The upper body of a delivery robot stands on two supports, and this is the left one. The drive wheel is in the way below, so the load has to be carried over it to the chassis behind.

Measure x rearward from the drive axle, y inward from a plane 183 mm left of the centre line, z up from the chassis plate's top.

- Chassis plate: available for welding behind x=85.
- Deck rail: underside at z=118.65, 25.4 wide, centred on y=18. M6 screws come from above at x=30, 100 and 165; nobody can hold a nut.
- Tyre: radius 85 about x=0, z=-46, from y=-30 to 15. It rises 16.
- The skirt is lowered over the finished support, through an opening from x=10.5 to 197.5 and y=-1.5 to 30.5.
- Load: 340 N down, acting through the rail at x=-10.

2,000 a year.

A bracket that reaches forward over a wheel wants a deep upright web, and sheet gives that cheaply. It is 3.04 mm S355, laser cut and bent, with its foot welded to the chassis from x=100 back.

The lower edge climbs from the foot to the front at about 45 degrees. With the tyre fully up, 13 mm remain between them. A three-cornered window lightens the web and leaves a strut 20 mm wide along that edge. The load acts ahead of the support and levers on the rear rail screw, so the front takes 340 × 175 / 135 = 440 N. The strut carries 1.41 times that, or 10 MPa.

Thin sheet would sway sideways, so two flanges are turned inward, 29 mm deep. One lies under the rail, the other closes the rear. Both stay inside the skirt's opening.

Three 8.7 mm holes in the top flange take M6 clinch nuts, so the rail screws need no second hand.

CAD program (build123d, mm):

```python
"""Left deck support."""

from build123d import *

SHEET = 3.04
PLATE = 6.35
CLINCH = {5: (6.4, 8.7, 2), 6: (8.7, 11, 4)}  # shank, body, height
CHASSIS_Z = 125
CHASSIS_TOP = CHASSIS_Z + PLATE
SUPPORT_Y, SUPPORT_IN, SUPPORT_X, SUPPORT_FOOT_X, SUPPORT_TOP = 183, 154, (12, 196), 100, 250
RAIL_Y, RAIL_BOLT_XS = 165, (30, 100, 165)


def side_view(y=0):
    """The plane of sketches in (x, z)."""
    return Plane.XZ.offset(-y)


def folded(plane, t, *points):
    """The section of bent sheet about a centre line, with inside radii of one thickness."""
    with BuildSketch(plane) as s:
        with BuildLine():
            FilletPolyline(*points, radius=1.5 * t)
        trace(line_width=t)
    return s.sketch


side = -1

height, flange, (x0, x1), knee = SUPPORT_TOP - CHASSIS_TOP, SUPPORT_Y - SUPPORT_IN, SUPPORT_X, 2 * SHEET
with BuildPart() as p:
    with BuildSketch(side_view()) as web:
        Polygon((SUPPORT_FOOT_X, 0), (x1 - knee, 0), (x1 - knee, height - knee), (x0, height - knee), (x0, height - 20), (SUPPORT_FOOT_X, 8), align=None)
        with BuildSketch(mode=Mode.SUBTRACT) as window:
            Polygon((48, height - 28), (108, height - 28), (108, 30), align=None)
            fillet(window.vertices(), 4)
    extrude(amount=SHEET)
    extrude(folded(Plane.YZ.offset(x0), SHEET, (-SHEET / 2, height - 10), (-SHEET / 2, height - SHEET / 2), (-flange, height - SHEET / 2)), x1 - x0 - 14, dir=(1, 0, 0))
    extrude(folded(Plane.XY, SHEET, (x1 - 10, -SHEET / 2), (x1 - SHEET / 2, -SHEET / 2), (x1 - SHEET / 2, -flange)), height - 14, dir=(0, 0, 1))
    with Locations(*((x, RAIL_Y - SUPPORT_Y, height) for x in RAIL_BOLT_XS)):
        Cylinder(CLINCH[6][0] / 2, 2 * SHEET + 1, mode=Mode.SUBTRACT)
    if side < 0:
        mirror(about=Plane.XZ, mode=Mode.REPLACE)

result = p.part
```
